- Thumb piece on the spring latch of a hot-swap power supply. Pushing it sideways, toward the mains plug's place, frees the unit.
- Carried by the latch's flat steel tail, 0.8 thick. The tail is 10 high over its last 15 mm and 14 high before that. It has 3.1 holes 4 and 11 from its end.
- Lengths run back from the tail's end: the steel steps sideways 18.5 from it, through a bend of 1.2 inner radius.
- A fitted plug's side lies 2.0 from the tail's middle plane. The tab must clear it at rest, yet be blocked by it when pushed. The plug slides in along the tab.
- On the other side, the case's outer face lies 5.25 from the same plane.
- Thumb force up to 20 N; warm air, flame-retardant material.
- 100,000 needed each year.

The plug sets the thickness. With 2.0 from the tail's middle plane to the plug, a tab 3.6 thick leaves 0.2 at rest, and the plug stops any real push.

PC-ABS V0 is moulded over the tail. It flows through the two holes and locks there, so no glue or clip is needed. The plastic is 1.4 thick on each face of the steel, and 1.1 under the shallow finger dishes.

The tab is 20.5 long and 16 high, enough for a thumb. It covers the shoulder where the tail widens to 14, and ends 2 short of the sideways step. The bend takes 1.2 of that, which leaves the mould 0.8 of flat steel to shut on. It runs 4 past the tail's end to bury the cut edge.

The rear end is bevelled 0.9 over 3 mm on both faces. An incoming plug then slides past instead of catching. Edges are rounded by 0.8, and the rim has 1 degree of draft.

CAD program (CadQuery, mm):

```python
"""Release tab, drawn in its place in the power supply.

x runs toward the plug, y from the step toward the tail's end, z up.
The tail's end is at y = 290, its middle plane at x = -31.5, its mid-height at z = 20.
"""

import cadquery as cq

H = 40
RIVET_SINK = (3.1, 4, 90)
LATCH_Z = H / 2
LEAF_T = 0.8
LEAF_W = 14
TAIL_X, TAIL_W, TAIL_END = -31.5, 10, 290
KEY_HOLES = (279, 286)
TAB_FROM, TAB_L, TAB_H, TAB_T, TAB_BEVEL = 273.5, 20.5, 16, 3.6, (3, 0.9)

middle = TAB_FROM + TAB_L / 2
face, end = TAIL_X + TAB_T / 2, TAB_FROM + TAB_L

# one half of the tab, from its middle plane outwards
half = (
    cq.Workplane("YZ", origin=(TAIL_X, middle, LATCH_Z))
    .placeSketch(cq.Sketch().rect(TAB_L, TAB_H).vertices().fillet(1.5))
    .extrude(TAB_T / 2, taper=1)
    .faces(">X")
    .edges()
    .fillet(0.8)
)

# finger dishes
dish = (
    cq.Workplane("YZ", origin=(face, middle, LATCH_Z))
    .placeSketch(cq.Sketch().rect(TAB_L - 6, TAB_H - 6).vertices().fillet(1.5))
    .extrude(-0.3, taper=45)
)

# lead-in for the plug
lead_in = (
    cq.Workplane("XY", origin=(0, 0, LATCH_Z - TAB_H / 2))
    .polyline([(face, end - TAB_BEVEL[0]), (face, end), (face - TAB_BEVEL[1], end)])
    .close()
    .extrude(TAB_H)
)

half = half.cut(dish).cut(lead_in)
tab = half.mirror("YZ", (TAIL_X, 0, 0), union=True)

# slot for the tail of the latch, with pegs through its key holes
shoulder = TAB_FROM + 1.5
slot = (
    cq.Workplane("YZ", origin=(TAIL_X - LEAF_T / 2, 0, LATCH_Z))
    .polyline(
        [
            (TAB_FROM - 1, -LEAF_W / 2),
            (shoulder, -LEAF_W / 2),
            (shoulder, -TAIL_W / 2),
            (TAIL_END, -TAIL_W / 2),
            (TAIL_END, TAIL_W / 2),
            (shoulder, TAIL_W / 2),
            (shoulder, LEAF_W / 2),
            (TAB_FROM - 1, LEAF_W / 2),
        ]
    )
    .close()
    .pushPoints([(y, 0) for y in KEY_HOLES])
    .circle(RIVET_SINK[0] / 2)
    .extrude(LEAF_T)
)

result = tab.cut(slot)
```
